- Passes a thumb's push to the power key inside a hand-held toy transmitter.
- Datum: the case's seam, on the button's axis; heights run toward the thumb.
- Key: its plunger, 3.5 mm wide, tops out at 3.5 mm. It switches after 0.3 mm of travel, at about 1.6 N.
- Case: a round guide of 9.4 mm bore, from 6.5 mm up to the face at 11 mm, where it flares to 13 mm.
- A lamp's base comes within 12 mm of the axis.
- The button goes in from inside before the circuit board, and can't be allowed to fall out or to hold the key down.
- 100,000 a year.

Only 0.3 mm of travel is available, so heights matter more than anything else here. I mould the button in ABS as one round piece, with the case keeping it in.

A central post, 2.2 mm wide at its foot, stands on the plunger at 3.5 mm. The flange is 11.6 mm wide, too big for the guide, and its top is at 6 mm. That leaves 0.5 mm under the guide, so the case doesn't press the key even when the parts stack up badly.

The crown is slightly dished, and its rim is at 11.4 mm, 0.4 mm above the face. Pressed fully, the rim is still 0.1 mm proud, and the flare gives the thumb room. The body is 9 to 9.1 mm wide in the 9.4 mm guide, so it slides without jamming. It is hollow round the post, with skirt and roof about 1.2 mm thick, so the crown sinks far less as it cools than a solid one would. The post is 2.4 mm thick where it meets the roof, twice the roof itself, so a slight sink mark is likely in the middle; there it only deepens the dish a little.

The part in build123d (millimetres):

```python
"""Button. In the transmitter's coordinates: its flange keeps it under the guide, its post stands on the key."""

from build123d import *

BUTTON_D = 9
BUTTON_TOP = 11.4
BUTTON_FLANGE_D = 11.6
BUTTON_COLLAR = 6.5
BUTTON_FREE = 0.5  # between its flange and its guide, so that the case never holds the key down
BOARD_Z = -1.5
KEY_TOP = 5


def outline(points, plane=Plane.XY, corner=0):
    """A polygon on that plane, its corners rounded if asked."""
    with BuildSketch(plane) as sketch:
        with BuildLine():
            Polyline(*points, close=True)
        make_face()
        if corner:
            fillet(sketch.vertices(), corner)
    return sketch.sketch


r, post, foot, flange = BUTTON_D / 2, 1.2, BOARD_Z + KEY_TOP, BUTTON_COLLAR - BUTTON_FREE
with BuildPart() as button:
    section = [(0, foot), (post - 0.1, foot), (post, BUTTON_TOP - 1.7), (r - 1.3, BUTTON_TOP - 1.7), (r - 1.2, flange - 1), (BUTTON_FLANGE_D / 2, flange - 1),
               (BUTTON_FLANGE_D / 2, flange), (r + 0.05, flange), (r, BUTTON_TOP - 0.5), (r - 0.5, BUTTON_TOP), (r - 1.2, BUTTON_TOP), (r - 1.7, BUTTON_TOP - 0.4), (0, BUTTON_TOP - 0.5)]
    revolve(outline(section, Plane.XZ), Axis.Z)

result = button.part
```
